- A carriage runs along a track and must be stopped at the rear end. It has two keels, and each meets its own stop.
- Keel: 25 mm thick, centred 178 mm from the track's middle. Its end face reaches from 15 mm above the track's floor to more than 200 mm.
- Track floor: 20 mm steel plate, which runs on 200 mm behind the stopping point. It is open from below.
- A moving hose chain uses the middle of the track, up to 150 mm from the centreline.
- Load: 30 kN on each stop, half of the carriage's drive force.
- The carriage is put in and taken out through this end.
- 48 a year, outdoors and in wet tunnels.

Because the carriage leaves this way, the stop has to be removable, so I bolt it down from below. It is a wedge-shaped block, flame cut from 40 mm S355. At 40 mm it covers the 25 mm keel and still ends 158 mm from the track's middle, clear of the hose chain.

The front face is 200 mm high and meets the keel over 185 mm. The foot uses the full 200 mm of floor, and the back slopes down to it, which takes away steel that carries little.

The push acts about 107 mm up and tips the stop backward with 3.2 kN·m. Two M16 threads in the underside, 30 and 140 mm behind the face, hold it; the front one takes about 17 kN. The threads are 26 mm deep, and a 40 mm bolt through the floor uses 20 mm of that.

The part in CadQuery (millimetres):

```python
"""Track stop. x = 0 is the face that the keel meets, y = 0 the keel's middle, 178 from the track's, and z = 0 the top of the track's floor."""

import cadquery as cq

PITCH = {3: 0.5, 8: 1.25, 10: 1.5, 12: 1.75, 16: 2, 20: 2.5, 24: 3}
CHANNEL = (200, 80, 20)
STOP_L, STOP_T, STOP_BOLTS = 200, 40, (-30, -140)  # a stop for each keel; the hose chain's bend rolls out between them


def blind(d, depth):
    """Blind holes from a face; under a thread the tap drill runs three pitches deeper."""
    core, floor = d - PITCH[d], depth + 3 * PITCH[d]
    return (
        cq.Workplane("XZ")
        .polyline([
            (0, 0), (d / 2, 0), (d / 2, depth), (core / 2, depth),
            (core / 2, floor), (0, floor + 0.3 * core),
        ])
        .close()
        .revolve(360, (0, 0), (0, 1))
    )


result = (
    cq.Workplane("XZ")
    .polyline([(0, 0), (0, CHANNEL[0]), (-50, CHANNEL[0]), (-STOP_L, 30), (-STOP_L, 0)])
    .close()
    .extrude(STOP_T / 2, both=True)
)
for x in STOP_BOLTS:
    result = result.cut(blind(16, 26).translate((x, 0, 0)))
```
